A robot's vertical shaft is lifted by a ball screw nut that a belt turns. The pulley hangs on the nut's lower end. Datum: the nut's end face, z down.

- Nut: 48 mm across; six M4 threads, 8 mm deep, on 36 mm. The fixed ring of its bearing, 66 mm across, begins at z -2.5 and lies above that.
- The 25 mm shaft runs through the middle.
- Belt: 5GT, 9 mm wide, running from z 0 to z 9, with 1 mm of play each way. The driving pulley has 18 teeth and flanges on both sides. The nut turns at half its speed.
- Peak torque 3.8 N m, 2,690 rpm.
- Assembly: nut and pulley come down together through a 66 mm bore into the belt, which already lies below.
- Another nut ends at z 14.5.
- 400 a year.

Half speed means 36 teeth, 56.2 mm over the tips, which passes the 66 mm bore. The belt must slip on from below as the pulley comes down, so there is no flange. The driving pulley's flanges keep the belt in line, and a 1.5 mm chamfer at the lower edge leads it on.

The pulley is turned from 6061, its grooves are milled, and it is anodised. It is 12 mm high. A 1.5 mm recess fits over the nut's 48 mm body and centres it; its rim ends 1 mm below the bearing's fixed ring. The rest reaches down to z 10.5, 4 mm short of the other nut.

Six M4 screws enter from below with their heads fully sunk. Their counterbores are 7.5 mm, which leaves 0.75 mm of wall to the 27 mm bore. The belt pulls 3.8 / 0.0286 m, about 133 N at peak, a light load for six screws.

The part in build123d (millimetres):

```python
"""Screw nut pulley, from its underside, z up; the nut's end face lies at z 10.5."""

from math import cos, hypot, pi, radians, sin, sqrt
from typing import NamedTuple
from build123d import *

class Holes(NamedTuple):
    """Like holes that enter the face at z and run the given way along it."""
    at: list
    d: float
    z: float
    depth: float
    way: int = -1
    kind: str = "through"  # through, tapped, tapped through, reamed, reamed through or counterbore


def polar(r, angle):
    return r * cos(radians(angle)), r * sin(radians(angle))


def circle_of(count, pcd, start=0, x=0):
    return [(x + u, v) for u, v in (polar(pcd / 2, start + 360 * k / count) for k in range(count))]


def pitch_radius(teeth):
    return teeth * BELT_PITCH / (2 * pi)


def tip_radius(teeth):
    return pitch_radius(teeth) - BELT_CORD


PITCH = {3: 0.5, 4: 0.7, 5: 0.8, 6: 1, 8: 1.25, 10: 1.5, 32: 1.5}
CLEAR = {3: 3.4, 4: 4.5, 5: 5.5, 6: 6.6, 10: 11}
LEAD_IN = 0.5
BELT_PITCH = 5
BELT_CORD = 0.57
GROOVE_R, GROOVE_DEPTH, TOOTH_R = 1.6, 2, 0.5
NUT_TEETH = 36
NUT_D = 48
NUT_FACE_PCD = 36
NUT_PULLEY_H, NUT_PILOT, QUILL_ROOM = 12, 1.5, 27
NUT_PULLEY_HOLES = Holes(circle_of(6, NUT_FACE_PCD), CLEAR[4], 0, NUT_PULLEY_H - NUT_PILOT, 1)
NUT_PULLEY_HEADS = Holes(NUT_PULLEY_HOLES.at, 7.5, 0, 4.5, 1, "counterbore")


def pad(face, z0, z1, draft=0, mode=Mode.ADD):
    """The face, laid at z0 and drawn to z1; with draft it narrows on the way."""
    laid = face.moved(Pos(0, 0, z0))
    if z1 < z0:
        laid = Sketch([-f for f in laid.faces()])
    extrude(laid, abs(z1 - z0), taper=draft, mode=mode)


def pocket(face, z0, z1, draft=0):
    pad(face, z0, z1, draft, Mode.SUBTRACT)


def outline(points, plane=Plane.XY):
    with BuildSketch(plane) as sketch:
        Polygon(*points, align=None)
    return sketch.sketch


def turned(profile, mode=Mode.ADD, x=0):
    """A profile of (radius, z), revolved about the upright at x."""
    revolve(outline([(x + r, z) for r, z in profile], Plane.XZ), Axis((x, 0, 0), (0, 0, 1)), mode=mode)


def broken(profile):
    """The profile with a chamfer at each corner that has a third number, its size."""
    points = []
    for k, (r, z, *size) in enumerate(profile):
        if not size:
            points.append((r, z))
            continue
        for r1, z1, *_ in (profile[k - 1], profile[(k + 1) % len(profile)]):
            share = size[0] / hypot(r1 - r, z1 - z)
            points.append((r + (r1 - r) * share, z + (z1 - z) * share))
    return points


def tap_drill(d):
    return round(d - PITCH[d] + 0.01, 1)


def drill_depth(holes):
    return holes.depth + {"tapped": 2.5 * PITCH.get(holes.d, 0), "reamed": 1}.get(holes.kind, 0)


def drill(*patterns, plane=Plane.XY):
    cutters = []
    for holes in patterns:
        steps = [(holes.d, holes.depth)]
        if holes.kind in ("tapped", "reamed"):
            steps.append((tap_drill(holes.d) if holes.kind == "tapped" else round(holes.d - 0.2, 1), drill_depth(holes)))
        for x, y in holes.at:
            mouth = Plane(plane.from_local_coords((x, y, holes.z)), plane.x_dir, plane.z_dir * holes.way)
            cutters += [Solid.make_cylinder(d / 2, depth, mouth) for d, depth in steps]
    add(cutters, mode=Mode.SUBTRACT)


def groove_points(teeth):
    """One side of the groove on +x: the centres of its root and of the tooth's rounding, where these meet, and where the rounding meets the tip."""
    root, r, apart = tip_radius(teeth) - GROOVE_DEPTH + GROOVE_R, tip_radius(teeth) - TOOTH_R, GROOVE_R + TOOTH_R
    x = (r ** 2 + root ** 2 - apart ** 2) / (2 * root)
    root, tooth = Vector(root, 0), Vector(x, sqrt(r ** 2 - x ** 2))
    return root, tooth, root + (tooth - root) * GROOVE_R / apart, tooth * tip_radius(teeth) / r


def belt_grooves(teeth, z0, z1):
    root, _, flank, tip = groove_points(teeth)
    other = lambda p: Vector(p.X, -p.Y)
    with BuildSketch() as groove:
        with BuildLine():
            ThreePointArc(flank, (root.X - GROOVE_R, 0), other(flank))
            RadiusArc(flank, tip, -TOOTH_R)
            RadiusArc(other(flank), other(tip), TOOTH_R)
            Polyline(tip, tip * 1.1, other(tip) * 1.1, other(tip))
        make_face()
    with BuildSketch() as grooves:
        with PolarLocations(0, teeth):
            add(groove.sketch)
    pocket(grooves.sketch, z0, z1)


NUT_PULLEY_PROFILE = broken([
    (QUILL_ROOM / 2, 0), (tip_radius(NUT_TEETH), 0, 1.5), (tip_radius(NUT_TEETH), NUT_PULLEY_H, LEAD_IN), (NUT_D / 2, NUT_PULLEY_H, 0.3),
    (NUT_D / 2, NUT_PULLEY_H - NUT_PILOT), (QUILL_ROOM / 2, NUT_PULLEY_H - NUT_PILOT)])

with BuildPart() as pulley:
    turned(NUT_PULLEY_PROFILE)
    belt_grooves(NUT_TEETH, 0, NUT_PULLEY_H)
    drill(NUT_PULLEY_HOLES, NUT_PULLEY_HEADS)

result = pulley.part
```
